- A lever on a toy robot: a cam presses its tail down, and its front lifts a tray with a coin.
- Datum: the axle; first number toward the tail, second up, along the arm at rest.
- Cam: in the arm's plane, axis at (27.8, 6.3), largest radius 18.1. It must lift the arm 50°.
- Upper stop: disc 9.6 across at (4.1, -16.6), to be met a few degrees later.
- Axle crank: hub 5 across at (0, 0), and a 2 mm screw at (-10, 0) that bites into this part.
- Tray: tab 9 × 3 at (-53.5, 0), with a 1.2 mm wire beside it.
- Link: 2 mm pin, pressed in, at (-19.8, 8.5).
- Load: 2 N at the tail when lifting. A child's 10 N push under the tray presses the tail on the stop with 44 N.
- 20,000 a year.

The tail decides the motion. A round end of 4.8 mm radius at (12.1, 2.5) lies 22.9 mm from the cam's axis when the crest is on it, which puts the arm 50° up. The same round meets the stop disc at 54°.

I laser-cut the arm from 3 mm plywood, 13 mm wide and 82 mm long. The crank's hub sits in a 5.2 mm slot that opens downward and is closed above, where the cam's push and the tray's weight both bear. The slot weakens the arm just where it bends most, so a hump raises the top to 9.2 mm and leaves 6.6 mm of wood. On the stop, 44 N × 12.1 mm on 3 × 6.6²/6 = 22 mm³ makes about 24 MPa, to be tested; the crank's screw then keeps the hub in its slot. The hump passes the cam's crest with 0.7 mm to spare.

A lobe carries the link pin in a 1.9 mm press hole. The tray's slot has a notch above it for the wire.

CAD program (FreeCAD, mm):

```python
"""Left arm."""

import math
import FreeCAD as App
import Part
from FreeCAD import Vector

T = 3
PILOT_D = 1.5
TIGHT_D = 1.9
ARM_W = 13
ARM_L = 65
LOBE, LOBE_R = (-19.8, 8.5), 5.4
TAIL, TAIL_R = (12.1, 2.5), 4.8
HUMP, HUMP_R = [(-11, ARM_W / 2), (-6, 9.2), (4, 9.2), (9.5, 3.5)], 4  # the cam's crest passes it with 0.7 to spare
HOOK_ANGLE, HOOK_L, HOOK_LIP, HUB_PLAY = -53, 5, 2.5, 0.2  # slot for the crank's hub in the left arm
TRAY_U, TRAY_TAB, WIRE_HOLE = -53.5, 9, 2.2
CRANK_R = 10
CRANK_HUB_D = 5


def polar(radius, angle):
    return radius * math.cos(math.radians(angle)), radius * math.sin(math.radians(angle))


def line(*points):
    return Part.makePolygon([Vector(*p) for p in points]).Edges


def arc(*points):
    return [Part.Arc(*[Vector(*p) for p in points]).toShape()]


def plate(edges):
    return Part.Face(Part.Wire(edges)).extrude(Vector(0, 0, T))


def round_corners(solid, radius, *places):
    uprights = [e for e in solid.Edges if e.BoundBox.ZLength > T / 2]
    corners = [min(uprights, key=lambda e: e.CenterOfMass.distanceToPoint(Vector(*place, T / 2))) for place in places]
    return solid.makeFillet(radius, corners)


def slot(start, end, width):
    """A plate with round ends about start and end."""
    start, end = Vector(*start), Vector(*end)
    along = (end - start).normalize() * (width / 2)
    side = Vector(-along.y, along.x, 0)
    return plate(
        line(start + side, end + side)
        + arc(end + side, end + along, end - side)
        + line(end - side, start - side)
        + arc(start - side, start - along, start + side)
    )


def hole(diameter, place):
    return Part.makeCylinder(diameter / 2, T, Vector(*place, 0))


def arm_outline():
    """The bar ahead of the axle, and the lobe for the link's pin."""
    half = ARM_W / 2
    return (
        arc((half - ARM_L, -half), (-ARM_L, 0), (half - ARM_L, half))
        + line((half - ARM_L, half), (LOBE[0] - LOBE_R, half), (LOBE[0] - LOBE_R, LOBE[1]))
        + arc((LOBE[0] - LOBE_R, LOBE[1]), (LOBE[0], LOBE[1] + LOBE_R), (LOBE[0] + LOBE_R, LOBE[1]))
        + line((LOBE[0] + LOBE_R, LOBE[1]), (LOBE[0] + LOBE_R, half), HUMP[0])
    )


def arm_holes():
    return [
        Part.makeBox(TRAY_TAB, T, T, Vector(TRAY_U - TRAY_TAB / 2, -T / 2, 0)),
        slot((TRAY_U, T / 2 - WIRE_HOLE / 2), (TRAY_U, T / 2 + WIRE_HOLE / 2), WIRE_HOLE),  # way for the wire beside the tray's tab
        hole(TIGHT_D, LOBE),
        hole(PILOT_D, (-CRANK_R, 0)),
    ]


under = TAIL[1] - TAIL_R
hub = CRANK_HUB_D + HUB_PLAY

# where the hump's slope runs into the round tail
crest, tail = Vector(*HUMP[2]), Vector(*TAIL)
slope = (Vector(*HUMP[3]) - crest).normalize()
foot = crest + slope * (tail - crest).dot(slope)
notch = foot - slope * math.sqrt(TAIL_R ** 2 - (tail - foot).Length ** 2)

arm = plate(
    arm_outline()
    + line(*HUMP[:3], notch)
    + arc(notch, (TAIL[0] + TAIL_R, TAIL[1]), (TAIL[0], under))
    + line((TAIL[0], under), (HOOK_LIP, under), (HOOK_LIP, -ARM_W / 2), (ARM_W / 2 - ARM_L, -ARM_W / 2))
)
arm = round_corners(arm, HUMP_R, *HUMP[:3])
arm = round_corners(arm, 0.5, HUMP[3])
arm = arm.cut(slot((0, 0), polar(2 * HOOK_L, HOOK_ANGLE), hub))
arm = round_corners(arm, 1, (HOOK_LIP, -ARM_W / 2), (hub, under))
arm = arm.cut(Part.makeCompound(arm_holes()[:1])).cut(arm_holes()[1:])

result = arm.removeSplitter()
Part.show(result)
```
